A sweeping brush under a floor robot is turned by an upright output gear. Heights are from the floor.
- Drive: a 12-tooth pinion, module 0.5, 20°, profile shift +0.3, at 18 mm centres, teeth from 17.4 to 21.4. The ratio is 5:1. Above it, a wheel from 21.4 up reaches to 8.6 mm from the brush's axis.
- Lower bearing: a plain bore of 7.2 from 14.2 to 17.7, whose top face carries the gear. Upper bearing: a ring of 6.2 bore from 27.5 to 30.5, under a flat cover.
- Below the lower bearing the shaft passes an 8 hole in the robot's floor, from 14.2 down to 12, and a felt ring of 6.5 bore, from 12 to 10.5, which rubs on it and keeps dust out.
- The gearbox is 32.8 across inside.
- The brush hub has a square socket of 4.75 from 10.5 down to 6.6. It is held from below by a 2.2 screw whose tip reaches 11.1.
- 0.05 N m at peak, 156 rpm, dust and damp.
- 400,000 pieces yearly.

Gear, shaft and brush drive can be a single acetal moulding, which needs no press fit and runs dry in plain plastic bearings.

Five times 12 teeth makes 60, shifted by −0.3 to keep the centres at 18. At 0.05 N m a tooth carries only 0.05 / 0.015 = 3.3 N, so 3 mm of face is ample. The teeth end at 20.9, half a millimetre under the wheel above.

The lower journal is 7 across and the upper one about 6, each with about a quarter of a millimetre of play, and both taper by 0.5° so that they leave the mould. The shaft ends 0.2 below the cover.

A 4.6 square drives the hub, and its end and the shoulder above it take the screw's pull. The screw's pilot hole runs up from the square and meets a 3.4 core from the top. That keeps the walls thin enough not to sink. A shallow ring recess does the same for the web.

CAD program (FreeCAD, mm):

```python
"""Brush gear."""

import math
import FreeCAD as App
import Part
from FreeCAD import Vector

RIB_DRAFT = 0.5
PLAY = 0.2
TINY, SMALL, MEDIUM, LARGE = 2, 2.2, 2.6, 2.9
PILOT = {TINY: 1.6, SMALL: 1.75, MEDIUM: 2.05, LARGE: 2.3}
MODULE = 0.5
BRUSH_WHEEL = 60
SHIFT = 0.3
BACKLASH = 0.1
WHEEL_FACE = 3
SQUARE = 4.6
SQUARE_Z = (6.6, 10.5)
JOURNAL_D = 7
BRUSH_COVER_Z = 30.5
BRUSH_LAYER = 17.9


def polar(r, angle, at=(0, 0), z=0):
    return Vector(at[0] + r * math.cos(math.radians(angle)), at[1] + r * math.sin(math.radians(angle)), z)


def disc(d, z0, z1, angle):
    """A disc at z0, drawn to z1 and narrowing on the way by the draft angle."""
    height = abs(z1 - z0)
    inset = height * math.tan(math.radians(angle))
    return Part.makeCone(d / 2, d / 2 - inset, height, Vector(0, 0, z0), Vector(0, 0, math.copysign(1, z1 - z0)))


def rounded_square(w, r, z):
    c = w / 2 - r
    corners = [(c, c), (-c, c), (-c, -c), (c, -c)]
    edges = []
    for k, at in enumerate(corners):
        edges.append(Part.makeCircle(r, Vector(at[0], at[1], z), Vector(0, 0, 1), 90 * k, 90 * (k + 1)))
        edges.append(Part.makeLine(polar(r, 90 * (k + 1), at, z), polar(r, 90 * (k + 1), corners[(k + 1) % 4], z)))
    return Part.Wire(edges)


def square_block(w, r, z0, z1, angle):
    """A rounded square at z0, drawn to z1 and narrowing on the way by the draft angle."""
    inset = abs(z1 - z0) * math.tan(math.radians(angle))
    return Part.makeLoft([rounded_square(w, r, z0), rounded_square(w - 2 * inset, r - inset, z1)], True, True)


def gear_plan(teeth, shift):
    """20 degree involute teeth, the first centred on +x."""
    pitch, pressure = MODULE * teeth / 2, math.radians(20)
    base, root, tip = pitch * math.cos(pressure), pitch - MODULE * (1.25 - shift), pitch + MODULE * (1 + shift)
    involute = lambda a: math.tan(a) - a
    thick = MODULE * (math.pi / 2 + 2 * shift * math.tan(pressure)) - BACKLASH / 2
    half = lambda r: math.degrees(thick / (2 * pitch) + involute(pressure) - involute(math.acos(min(base / r, 1))))
    # the root circle lies outside the base circle, so the flanks start at the root
    flank, step = [root, 0.6 * root + 0.4 * tip, tip], 360 / teeth
    edges = []
    for k in range(teeth):
        rise = [polar(r, k * step - half(r)) for r in flank]
        fall = [polar(r, k * step + half(r)) for r in reversed(flank)]
        edges += [
            Part.Arc(*rise).toShape(),
            Part.makeLine(rise[-1], fall[0]),
            Part.Arc(*fall).toShape(),
            Part.makeLine(fall[-1], polar(root, (k + 1) * step - half(root))),
        ]
    return Part.Face(Part.Wire(edges))


top, face = BRUSH_COVER_Z - PLAY, BRUSH_LAYER + WHEEL_FACE

gear = gear_plan(BRUSH_WHEEL, -SHIFT).translated(Vector(0, 0, BRUSH_LAYER)).extrude(Vector(0, 0, WHEEL_FACE))

# ring-shaped recess, both of its walls drafted
recess_depth = 1.2
hub_d = JOURNAL_D + 1
hub_foot_d = hub_d + 2 * recess_depth * math.tan(math.radians(5))
recess = disc(25, face, face - recess_depth, 5).cut(
    Part.makeCone(hub_foot_d / 2, hub_d / 2, recess_depth, Vector(0, 0, face - recess_depth))
)
gear = gear.cut(recess)

gear = gear.multiFuse([
    disc(JOURNAL_D, BRUSH_LAYER, SQUARE_Z[1], RIB_DRAFT),
    disc(JOURNAL_D - 0.9, face, top, RIB_DRAFT),
    square_block(SQUARE, 0.5, SQUARE_Z[1], SQUARE_Z[0], RIB_DRAFT),
]).removeSplitter()

gear = gear.cut(disc(3.4, top, SQUARE_Z[1] + 2, RIB_DRAFT))
gear = gear.cut(disc(PILOT[SMALL], SQUARE_Z[0], SQUARE_Z[1] + 3, RIB_DRAFT))

result = gear.removeSplitter()
Part.show(result)
```
